This is the foot of a desk microphone, 3,000 a year, standing on small rubber feet 6 mm across and 2 mm high. A steel column 22 mm in diameter screws into its middle with an 18 mm long male 5/8"-27 spigot (the first 2 mm a plain relief) and must tighten against its shoulder; column and head weigh 1.7 kg, with their centre of mass about 200 mm above that seat and up to 18 mm off the axis. It must not tip on a 15 degree slope, must stay within a 170 mm circle and 1.8 kg, and must take 17.7 N m at the column when someone pushes the head.

Width and low mass pull against each other here. I make the base 152 mm across, with a rim 6.5 mm wide underneath for the feet. Five feet centred on it put the tipping line 59 mm from the axis, and the whole tips at about 18 degrees.

Solid, it would weigh some 3.4 kg. So it is cast iron, sand cast with a core that hollows the underside, and comes to about 1.1 kg. The roof and walls are roughly 4 to 7 mm thick, with 2 degrees of draft on the outside. Shallow steps lead up to the seat.

A 26 mm boss, 19 mm deep, takes the whole spigot with 1 mm to spare. The top of the boss stands 2 mm proud, so only that small face needs facing. A 17 mm countersink clears the thread's mouth, and the column's shoulder bears on the flat ring outside it.

The part in CadQuery (millimetres):

```python
"""Base. Z points up from the casting's underside; the column's seat is at BASE_H."""

from math import dist, radians, tan
import cadquery as cq

STAND_D = 25.4 * 5 / 8
STAND_MOUTH = 17  # countersink of the column's thread
BASE_R, BASE_H, PLINTH_H, PLINTH_STEP, SHOULDER_R = 76, 33, 12, 1.5, 5
STEP_RADII, STEP_TOP, STEP_H, STEP_RUN = (13, 22.5, 36, 50, 63), 31, 1.5, 0.6
BASE_WALL, HUB_WALL, RIM_W, HUB_R, HUB_Z, SAND_DRAFT = 4.5, 6.5, 6.5, 13, 14, 2  # hollow underside


def base_casting():
    lean = tan(radians(SAND_DRAFT))
    steps = [(0, BASE_H), (STEP_RADII[0] - 0.3, BASE_H), (STEP_RADII[0], STEP_TOP)]
    for k, r in enumerate(STEP_RADII[1:]):
        steps += [(r - STEP_RUN / 2, STEP_TOP - k * STEP_H), (r + STEP_RUN / 2, STEP_TOP - (k + 1) * STEP_H)]
    edge_z, wall_r, inside_r = steps[-1][1], BASE_R - PLINTH_STEP, BASE_R - RIM_W
    rim = [(wall_r - edge_z * lean, edge_z), (wall_r - PLINTH_H * lean, PLINTH_H + 1), (BASE_R - PLINTH_H * lean, PLINTH_H), (BASE_R, 0)]
    roof = [(inside_r - edge_z * lean, edge_z - BASE_WALL), (HUB_R + 0.3, STEP_TOP - HUB_WALL)]
    profile = cq.Sketch().polygon([*steps, *rim, (inside_r, 0), *roof, (HUB_R, HUB_Z), (0, HUB_Z), steps[0]])
    for corners, radius in ((rim[:1], SHOULDER_R), (roof, 3), (steps[1:] + rim[1:3], 0.8)):
        profile = (
            profile.vertices()
            .filter(lambda v: any(dist(v.toTuple()[:2], c) < 1e-4 for c in corners))
            .fillet(radius)
            .reset()
        )
    return cq.Workplane("XZ").placeSketch(profile).revolve(360, (0, 0), (0, 1))


result = (
    base_casting()
    .faces(">Z")
    .workplane(origin=(0, 0, BASE_H))
    .cskHole(STAND_D, STAND_MOUTH, 90)
)
```
